- Joins a rover wheel's hub to its tread, with some spring against stones.
- Datum: wheel axis; z = 0 in the wheel's middle, +z outward.
- Hub: flat face, 32 mm across, at z = 39; 15 mm nose up to z = 49; six M3 threads on a 24.6 mm circle, the first at 30°.
- Tread drum: seat at z = 24.5, inside a recess of 66.65 mm radius. Six tapping screws ST2.9 on radius 58, the first at 30°.
- Outer tread band: clamped by the same screws, with its lugs at z = 31.5.
- Room: out to z = 65. A fixed housing, 37 mm across, fills the middle up to z = 30.
- Loads: 167 N on the tread at z = 0, all round; 7.5 N m of drive torque.
- Outdoors, 0 to 40 °C, sand and water. Yearly need: 40.

Curved spokes in two layers can't be milled or moulded simply, and 40 a year pay for no tool, so the spider is sintered in PA12 with its axis upright.

A 5 mm star sits on the hub and a ring of 7 × 6.5 mm section sits in the drum. Between them run six pairs of spokes, about 7.5 mm thick. They are bowed, so they can flex when a stone hits the tread. The two of a pair bow by different amounts and stand about 10 mm apart midway, which stiffens the wheel against tilting, since its load acts well inboard of the hub.

A spoke held at both ends has no bending about midway, at a radius of 38 mm, so peak torque puts 7.5 / 0.038 / 12 = 16 N across each spoke; over 50 mm, that bends its ends with about 10 MPa. The full 167 N has to be proved by test.

Nylon creeps under screw heads, so the six hub holes are 4.5 mm, for steel sleeves that carry the clamping.

The part in build123d (millimetres):

```python
"""Wheel spider."""

import math
from build123d import *

WHEEL_U = 107
PRINT_PLAY = 0.3
SPIDER_LIMITER = (3.2, 4.5, 6.5, 0.5)
BOARD_HOLE = 3.2
DRIVE_FACE_U = 104
SQUARE_Z = 34
WHEEL_W = 130
SPOKES, SPOKE_SPREAD, SPOKE_ROOT_R, SPOKE_ROOT_Z, SPOKE_END_R = 6, 6, 13, 44, 63
SPOKE_D = 7.5
OUTER_BOW, INNER_BOW = (34, 50.5), (40, 39)  # radius and height of each spoke's middle
STAR_D, STAR_T, STAR_ARM_D, STAR_ARM_R, STAR_PCD = 32, 5, 9.5, 18.5, 24.6
RING_Z, RING_H, RING_IN_R, RING_OUT_R = 24.5, 7, 60, 66.5
RIM_SCREW_R = 58
RIM_LUG_W = 9
WHEEL_HUB_T = 8
WHEEL_HUB_NOSE_D = 15
WHEEL_HUB_Z = DRIVE_FACE_U + SQUARE_Z - WHEEL_U
STAR_Z = WHEEL_HUB_Z + WHEEL_HUB_T
UP = (Align.CENTER, Align.CENTER, Align.MIN)
DOWN = (Align.CENTER, Align.CENTER, Align.MAX)


def polar(r, angle):
    return r * math.cos(math.radians(angle)), r * math.sin(math.radians(angle))


def circle_of(diameter, count=4, start=45):
    return [polar(diameter / 2, start + 360 * k / count) for k in range(count)]


def frame(origin, z, x=None):
    return Location(Plane(origin, z_dir=z, x_dir=x))


def drill(d, depth):
    """A hole down from each current location."""
    Cylinder(d / 2, depth, align=DOWN, mode=Mode.SUBTRACT)


def radial(r, z):
    """A location on the +x side, at radius r and height z, that faces outward."""
    return frame((r, 0, z), (1, 0, 0), (0, 1, 0))


def rim_lugs(reach):
    with BuildSketch() as lugs:
        with PolarLocations(RIM_SCREW_R, SPOKES, 30):
            Circle(RIM_LUG_W / 2)
            Rectangle(reach - RIM_SCREW_R, RIM_LUG_W, align=(Align.MIN, Align.CENTER))
    return lugs.sketch


RIM_SCREWS = circle_of(2 * RIM_SCREW_R, SPOKES, 30)


def spoke(bow, turn):
    """One bowed spoke, its plane turned about the root."""
    plane = Plane(Pos(SPOKE_ROOT_R, 0, 0) * Rot(0, 0, turn) * Plane.XZ.location)
    with BuildPart() as part:
        with BuildLine(plane) as way:
            ThreePointArc((0, SPOKE_ROOT_Z), (bow[0] - SPOKE_ROOT_R, bow[1]), (SPOKE_END_R - SPOKE_ROOT_R, RING_Z + RING_H / 2))
        with BuildSketch(Plane(way.line @ 0, z_dir=way.line % 0)):
            Circle(SPOKE_D / 2 + (0.1 if turn > 0 else -0.1))
        sweep()
    return part.part


with BuildPart() as pair:
    with Locations(radial(STAR_ARM_R, STAR_Z + STAR_ARM_D / 2 + 0.1)):
        Cylinder(STAR_ARM_D / 2, STAR_ARM_R - 6, align=DOWN)
    add(spoke(OUTER_BOW, SPOKE_SPREAD))
    add(spoke(INNER_BOW, -SPOKE_SPREAD))
with BuildPart() as spider:
    with BuildSketch(Plane.XY.offset(RING_Z)):
        Circle(RING_OUT_R)
        Circle(RING_IN_R, mode=Mode.SUBTRACT)
        add(rim_lugs(RING_IN_R + 3))
        with Locations(*RIM_SCREWS):
            Circle(BOARD_HOLE / 2, mode=Mode.SUBTRACT)
    extrude(amount=RING_H)
    with Locations((0, 0, STAR_Z)):
        Cylinder(STAR_D / 2, STAR_T, align=UP)
    with PolarLocations(0, SPOKES):
        add(pair.part)
    with Locations((0, 0, WHEEL_W / 2)):
        drill(WHEEL_HUB_NOSE_D + PRINT_PLAY, WHEEL_W / 2)
        with Locations(*circle_of(STAR_PCD, SPOKES, 30)):
            drill(SPIDER_LIMITER[2] + PRINT_PLAY, WHEEL_W / 2 - STAR_Z - STAR_T)
            drill(SPIDER_LIMITER[1], WHEEL_W / 2)

result = spider.part
```
